On the far side of a palletizing robot's wrist, this part hangs the tool end from the pitch axis and houses two meshing spur gears, 135 mm over their tips, one on that axis and one 130 mm below it. Measured along the axis from the wrist's middle, a 75 × 115 × 20 mm ball bearing on the fixed wrist lies at 120 to 140 mm with a 90 × 110 × 10 seal inboard of it, the tool end offers a flat face at 118 with a 75 mm spigot and four M10 threads at ±52 across and ±28 up from the lower centre, and the gears run at 152 to 170. It carries about 3 kN at rest and double in hard stops, holds grease in a dusty hall, and takes a 6 mm gauge pin 82 mm above the axis; its weight costs payload, the builder casts in sand, and 120 are needed a year.

Every kilogram here sits at the end of the arm, so I cast it in A356 and have it heat-treated to T6. The stresses allow it: 6 kN on the 75 mm spigot over 22 mm of floor is under 4 MPa.

The shape is two circles of about 90 mm radius joined by tangents, hollowed to 74 mm. That clears the gear tips by at least 5 mm and leaves a 17 mm rim, wide enough for eight M5 threads that hold a cover. The rim ends at 176 mm, 6 mm beyond the gears.

A hub round the pitch axis reaches in to 105 mm to hold the seal. The bearing's seat is 1.5 mm deeper than the bearing, so its outer ring can float. The four M10 heads sit in 19 mm spot faces that take hardened washers, since the screws would mark bare aluminium. Two holes through the floor take M10 plugs for the grease. The casting is drafted from the rim and milled from both sides.

The model, in CadQuery:

```python
"""Gear case. The far side plate"""

import math
import cadquery as cq

STOCK = 3  # on cast faces that are machined
DRAFT = math.tan(math.radians(1.5))
LEAD = 0.8  # lead-in chamfer of seats and shaft ends
BREAK = 0.3  # chamfer of cut edges that a hand meets
SLIP = 0.04
FLOAT = 1.5  # end play of a floating bearing
PITCH = {3: 0.5, 4: 0.7, 5: 0.8, 6: 1, 8: 1.25, 10: 1.5, 12: 1.75, 16: 2, 20: 2.5, 24: 3}
TAP_DRILL = {3: 2.5, 4: 3.3, 5: 4.2, 6: 5, 8: 6.8, 10: 8.5, 12: 10.2, 16: 14, 20: 17.5, 24: 21}
CLEAR = {3: 3.4, 4: 4.5, 5: 5.5, 6: 6.6, 8: 9, 10: 11, 12: 13.5, 16: 17.5, 20: 22, 24: 25}
WASHER_SINK = {10: 19}
ZERO_PIN = 6  # the gauge pin that is set through two links to zero their axis


def polar(radius, angle):
    return radius * math.cos(math.radians(angle)), radius * math.sin(math.radians(angle))


def grid(us, vs):
    return [(u, v) for u in us for v in vs]


def side(y, z=0):
    """The plane of a side outline: x along the link, z up."""
    return cq.Workplane("XZ", origin=(0, y, z))


LOWER_Z = -130
CASE_Y = (118, 176)
CASE_FLOOR = 140
CASE_R = 90
CASE_ROOM = 74
SPIGOT_D = 75
SPIGOT_BEARING = (75, 115, 20)
CASE_SEAL, CASE_HUB, CASE_FACE_Z, CASE_SPOTS = (90, 110, 10), (128, 105), -68, (124, 90)  # the hub: across, from y; the machined face ends at that z
CASE_SINK = 5
CASE_PLUGS = grid((-60, 60), (-78,))
CASE_ZERO = (0, 82)
CASE_SCREWS = [(x, LOWER_Z + z) for x, z in grid((-52, 52), (-28, 28))]
COVER_SCREWS = [polar(82, a) for a in (0, 60, 120, 180)] + [(x, LOWER_Z + z) for x, z in (polar(82, a) for a in (180, 240, 300, 360))]


def drafted(r, y):
    """The case outline from the joint face to y; it shrinks by the draft away from its parting, which lies the stock above the joint."""
    top = r - DRAFT * STOCK
    end = r - DRAFT * (CASE_Y[1] + STOCK - y)
    return (
        side(CASE_Y[1], LOWER_Z / 2)
        .slot2D(2 * top - LOWER_Z, 2 * top, 90)
        .workplane(offset=CASE_Y[1] - y)
        .slot2D(2 * end - LOWER_Z, 2 * end, 90)
        .loft(ruled=True)
    )


def revolved(profile, z=0):
    """A round body along y from corners (radius, y)."""
    return cq.Workplane("XY", origin=(0, 0, z)).polyline(profile).close().revolve(360, (0, 0, 0), (0, 1, 0))


# The casting
hub_r = CASE_HUB[0] / 2
hub = revolved([
    (0, CASE_Y[0]),
    (hub_r, CASE_Y[0]),
    (hub_r - DRAFT * (CASE_Y[0] - CASE_HUB[1]), CASE_HUB[1]),
    (0, CASE_HUB[1]),
])
part = (
    drafted(CASE_R + 1, CASE_Y[0] - STOCK)
    .faces(">Y").edges().chamfer(BREAK)
    .union(hub)
    .cut(drafted(CASE_ROOM, CASE_FLOOR + STOCK))
)

# The machined face round the spigot
part = part.cut(
    cq.Workplane("XY", origin=(-100, CASE_Y[0] - 2 * STOCK, LOWER_Z - 100))
    .box(200, 2 * STOCK, CASE_FACE_Z - LOWER_Z + 100, centered=False)
)

# The bearing seat, with its spot face and the bore of the seal
bearing_r = SPIGOT_BEARING[1] / 2
bearing_end = CASE_FLOOR - SPIGOT_BEARING[2] - FLOAT
part = part.cut(revolved([
    (0, CASE_FLOOR + 2 * STOCK),
    (CASE_SPOTS[0] / 2, CASE_FLOOR + 2 * STOCK),
    (CASE_SPOTS[0] / 2, CASE_FLOOR),
    (bearing_r + LEAD, CASE_FLOOR),
    (bearing_r, CASE_FLOOR - LEAD),
    (bearing_r, bearing_end),
    (CASE_SEAL[1] / 2, bearing_end),
    (CASE_SEAL[1] / 2, CASE_FLOOR - 40),
    (0, CASE_FLOOR - 40),
]))

# The spigot seat, with its spot face
spigot_r = (SPIGOT_D + SLIP) / 2
part = part.cut(revolved([
    (0, CASE_Y[0]),
    (spigot_r + LEAD, CASE_Y[0]),
    (spigot_r, CASE_Y[0] + LEAD),
    (spigot_r, CASE_FLOOR),
    (CASE_SPOTS[1] / 2, CASE_FLOOR),
    (CASE_SPOTS[1] / 2, CASE_FLOOR + 2 * STOCK),
    (0, CASE_FLOOR + 2 * STOCK),
], LOWER_Z))

# Plugs, zero pin, case screws and the tapped holes of the cover
floor = side(CASE_FLOOR + STOCK)
joint = side(CASE_Y[1])
result = (
    part
    .copyWorkplane(floor).pushPoints(CASE_PLUGS).circle(10 / 2).cutBlind(30)
    .copyWorkplane(joint).pushPoints([CASE_ZERO]).circle(ZERO_PIN / 2).cutBlind(70)
    .copyWorkplane(floor).pushPoints(CASE_SCREWS).circle(WASHER_SINK[10] / 2).cutBlind(CASE_SINK)
    .copyWorkplane(floor).pushPoints(CASE_SCREWS).circle(CLEAR[10] / 2).cutBlind(30)
    .copyWorkplane(joint).pushPoints(COVER_SCREWS).circle(5 / 2).cutBlind(2 * 5)
    .copyWorkplane(joint).pushPoints(COVER_SCREWS).circle(TAP_DRILL[5] / 2).cutBlind(2 * 5 + 3 * PITCH[5])
)
```
